Each rotor arm of a drone is unplugged for transport. This part fixes the arm to the hull.

Datum: where the arm's axis crosses the hull's edge; x outward, z up.

- Hull plates lie at z = ±19.5, with M3 screw holes at x = -4.5 and -43.5, y = ±18.5.
- The arm is a 30 mm tube with a 1 mm wall that ends at x = -7. A horizontal M5 bolt crosses it at x = 44.
- A clamp collar, 33 mm bore and 10 mm wide, sits at x = 50 to 60 and must tighten the joint on the tube.
- A floating connector holder snaps through a 35 mm hole in a 9 mm wall whose rear face is at x = -48. Its leads need room behind it. Ahead of it the arm's plug stands out of the tube to x = -21, and the holder's pegs reach into the tube to x = 10; both need a clear way of 27 mm diameter round the axis.
- Load: 80 N up or down at x = 570, and 3 N m about the rotor's upright axis.
- 320 a year; rain, and daily plugging.

80 N at 570 mm has to pass from a round tube into two flat plates. I make it in one piece of 6061-T6: the snout and bore are turned in one setting, then the block is milled.

- The block, 48 x 44 x 39 mm, fills the gap between the plates, with four M3 threads above and four below.
- A window leaves two 9 mm ribs, where the screws are, and 2 mm side walls with 22 mm holes. That saves mass and opens the connector's room.
- The bore is 30.1 mm, relieved to 31.6 mm from x = 4 to 34. The tube bears only at the front rib and toward the mouth, as far apart as possible, and slides in easily.
- A shoulder at x = -7.3 stops the tube within reach of the bolt's tip; the bolt draws it home.
- One slit, 2.4 mm wide and 22 mm long, lets the collar close the mouth.
- At the relief the snout sees about 30 MPa.

The part in CadQuery (millimetres):

```python
"""Arm socket."""

import cadquery as cq

PITCH = {2.5: 0.45, 3: 0.5, 4: 0.7, 5: 0.8, 6: 1}


def corners(x, y, centre=(0, 0)):
    return [(centre[0] + i * x, centre[1] + j * y) for i in (1, -1) for j in (1, -1)]


HULL_GAP = 39
TUBE_D = 30
TUBE_PLAY = 0.1
BLOCK_L, BLOCK_W, RIB, SIDE_WALL = 48, 44, 9, 2
SNOUT_D, SNOUT_L, NECK_D, COLLAR_W = 35, 60, 33, 10
SOCKET_HOLES = corners((BLOCK_L - RIB) / 2, 18.5, (-BLOCK_L / 2, 0))
SOCKET_TAP, SOCKET_SLIT_W, SOCKET_SLIT_L, WINDOW_R = 9, 2.4, 22, 5
PIN_X = 44
PIN_HOLE = 5.1
TUBE_IN = 7  # how far the tube reaches behind the face
STOP_X, STOP_BORE = -TUBE_IN - 0.3, 28.2  # a shoulder stops the arm within the lead of the bolt's tip, and the bolt draws it home
SOCKET_OUTSIDE = [(NECK_D / 2 - 0.5, SNOUT_L), (NECK_D / 2, SNOUT_L - 0.5), (NECK_D / 2, SNOUT_L - COLLAR_W - 0.5), (SNOUT_D / 2, SNOUT_L - COLLAR_W - 1.5), (SNOUT_D / 2, 0)]
SOCKET_BORE = [((TUBE_D + TUBE_PLAY) / 2 + 0.5, SNOUT_L), ((TUBE_D + TUBE_PLAY) / 2, SNOUT_L - 0.5), ((TUBE_D + TUBE_PLAY) / 2, STOP_X), (STOP_BORE / 2, STOP_X), (STOP_BORE / 2, -BLOCK_L)]
RELIEF_D, RELIEF_FROM, RELIEF_TO, HOLDER_D, SIDE_HOLE_D = 31.6, 4, 34, 35, 22  # the tube bears at the front rib and at the collar
HOLDER_DEPTH = RIB + 1  # the holder's seat runs out clear of the window's round corners


def tapped(body, points, side, size, depth):
    """Blind threads, drilled four pitches deeper."""
    face = cq.Workplane("XY", origin=(0, 0, side * HULL_GAP / 2))
    thread = face.pushPoints(points).circle(size / 2).extrude(-side * depth)
    drill = face.pushPoints(points).circle((size - PITCH[size]) / 2).extrude(-side * (depth + 4 * PITCH[size]))
    return body.cut(thread).cut(drill)


profile = [(x, r) for r, x in SOCKET_OUTSIDE + [(30, 0), (30, -BLOCK_L)] + SOCKET_BORE[::-1]]
socket = cq.Workplane("XY").polyline(profile).close().revolve(360, (0, 0, 0), (1, 0, 0))
socket = (
    socket.edges("%CIRCLE")
    .filter(lambda e: abs(e.Center().x) < 0.01 and abs(e.radius() - SNOUT_D / 2) < 0.01)
    .fillet(2)
)

relief = cq.Workplane("YZ", origin=(RELIEF_FROM, 0, 0)).circle(RELIEF_D / 2).extrude(RELIEF_TO - RELIEF_FROM)
holder = cq.Workplane("YZ", origin=(-BLOCK_L, 0, 0)).circle(HOLDER_D / 2).extrude(HOLDER_DEPTH)
side_hole = cq.Workplane("XZ", origin=(-BLOCK_L / 2, 0, 0)).circle(SIDE_HOLE_D / 2).extrude(BLOCK_W / 2, both=True)
block = cq.Workplane("XY").box(BLOCK_L + SNOUT_L, BLOCK_W, HULL_GAP).translate(((SNOUT_L - BLOCK_L) / 2, 0, 0))
socket = socket.cut(relief).cut(holder).cut(side_hole).intersect(block)

window = (
    cq.Workplane("XY", origin=(-BLOCK_L / 2, 0, 0))
    .box(BLOCK_L - 2 * RIB, BLOCK_W - 2 * SIDE_WALL, 2 * HULL_GAP)
    .edges("|Z")
    .fillet(WINDOW_R)
)
slit = cq.Workplane("XY", origin=(SNOUT_L, 0, 0)).slot2D(2 * SOCKET_SLIT_L, SOCKET_SLIT_W).extrude(-SNOUT_D)
pin = cq.Workplane("XZ", origin=(PIN_X, 0, 0)).circle(PIN_HOLE / 2).extrude(SNOUT_D, both=True)
socket = socket.cut(window).cut(slit).cut(pin)

for s in (1, -1):
    socket = tapped(socket, SOCKET_HOLES, s, 3, SOCKET_TAP)

result = socket
```
